A knob locks the sliding cylinder of our press by squeezing a fixed scale plate. The squeeze needs a nut on the far side, where no spanner or finger reaches. 600 a year.

Measured from the knob's axis:
- **Knob:** M8 stud from the front. With the knob tight, it ends 7 mm behind the scale's rear face. A bracket bears on the scale's front.
- **Scale:** 3 mm steel with a slot 346 mm long, from 7 mm below the axis to 8 above. The scale's lower edge is 17 mm below.
- **Panel:** thin sheet, 8 mm behind the scale.
- **Posts:** two round spacers join scale and panel, 160 mm to each side of the middle; their undersides are 18 mm above.

The axis travels 165 mm to each side of the middle, and rises 2 mm whenever the press works. The nut must follow without catching, must not turn with the knob, and must stay in place when the knob is taken out. The knob is turned by hand, in dust.

Since nobody can hold this nut, the slot has to. It is a small block with a tongue that stands in the slot, sawn from C45 flat bar, milled, tapped M8 right through, countersunk at the front and blackened.

- **Tongue:** 14 mm long, from 6.5 mm below the axis to 5 above. Its diagonal is 18.1 mm, so it can't spin in a slot 15 mm high. The tightening knob turns it by 4° at most, until a lower corner meets the slot 7 mm below the axis. Even then, 2.5 mm are free above it for the rise of 2.
- **Tongue depth:** 2 mm in a 3 mm scale, so it never touches the bracket, and the knob squeezes the scale.
- **Body thickness:** 7.5 mm in the 8 mm space. With 0.5 mm to spare, the tongue can't leave the slot when the knob is out.
- **Body height:** 30 mm. It overlaps the slot by at least 5 mm above and below, even turned and raised. When raised, it still passes 1 mm under the posts while it stands square, and 0.5 mm under them once the knob has turned it.
- **Width:** 14 mm, which leaves 1 mm at the slot's end at full travel while it stands square, and 0.5 mm once turned.

The tongue sits low because one 11 mm high and centred on the axis would catch when the press works. The knob would turn that nut by 14° before a lower corner met the slot. The opposite corner would then stand 7 mm above the axis, 1 mm short of the room for the rise. Under a post the body would have too little room as well: turned so far and raised, its upper corner would stand 18.2 mm above the axis, and the post begins at 18. At full travel the turned tongue would also touch the slot's end. With the knob out, the nut would also drop 1.5 mm, too far for the stud to find its thread again.

With the low tongue the nut drops only 0.5 mm, which a 9 mm countersink at the front of the thread takes up. Upside down, the tongue would have only 1.5 mm above it for the rise of 2, so a punch mark on the body's top edge shows which way up it goes.

CAD program (build123d, mm):

```python
"""Clamp nut. Runs behind the scale, its tongue in the slot."""

from build123d import *

SCALE_T = 3
SCALE_GAP = 8
CLAMP_W, CLAMP_L, CLAMP_T, LOCK_THREAD, CLAMP_SINK = 14, 30, SCALE_GAP - 0.5, 8, 9
CLAMP_TONGUE = (-6.5, 5)  # low in the slot: the knob hardly turns it, and it has room to rise


def outline(corners, plane=Plane.XY):
    """A closed outline through corners (x, y) or (x, y, radius)."""
    if sum(a[0] * b[1] - b[0] * a[1] for a, b in zip(corners, corners[1:] + corners[:1])) < 0:
        corners = corners[::-1]
    with BuildSketch(plane) as sketch:
        Polygon(*[c[:2] for c in corners], align=None)
        for x, y, radius in [c for c in corners if len(c) == 3]:
            fillet(sketch.vertices().sort_by_distance((x, y, 0))[0], radius)
    return sketch.sketch


def oblong(xs, ys, radius=0, plane=Plane.XY):
    corners = [(xs[0], ys[0]), (xs[1], ys[0]), (xs[1], ys[1]), (xs[0], ys[1])]
    return outline([(*c, radius) if radius else c for c in corners], plane)


def span(size):
    return -size / 2, size / 2


def block(xs, ys, zs, radius=0, mode=Mode.ADD):
    extrude(oblong(xs, ys, radius, Plane.XY.offset(zs[0])), zs[1] - zs[0], mode=mode)


with BuildPart() as part:
    block(span(CLAMP_W), span(CLAMP_L), (-CLAMP_T, 0))
    block(span(CLAMP_W), CLAMP_TONGUE, (0, SCALE_T - 1))
    Hole(LOCK_THREAD / 2)
    chamfer(part.edges().filter_by(GeomType.CIRCLE).group_by(Axis.Z)[-1], (CLAMP_SINK - LOCK_THREAD) / 2)  # leads the stud in when the nut has dropped
    with Locations(Pos(0, CLAMP_L / 2, -CLAMP_T / 2) * Rot(90, 0, 0)):
        Cone(2, 0, 2, mode=Mode.SUBTRACT)  # punch mark, 1 deep: this edge goes up

result = part.part
```
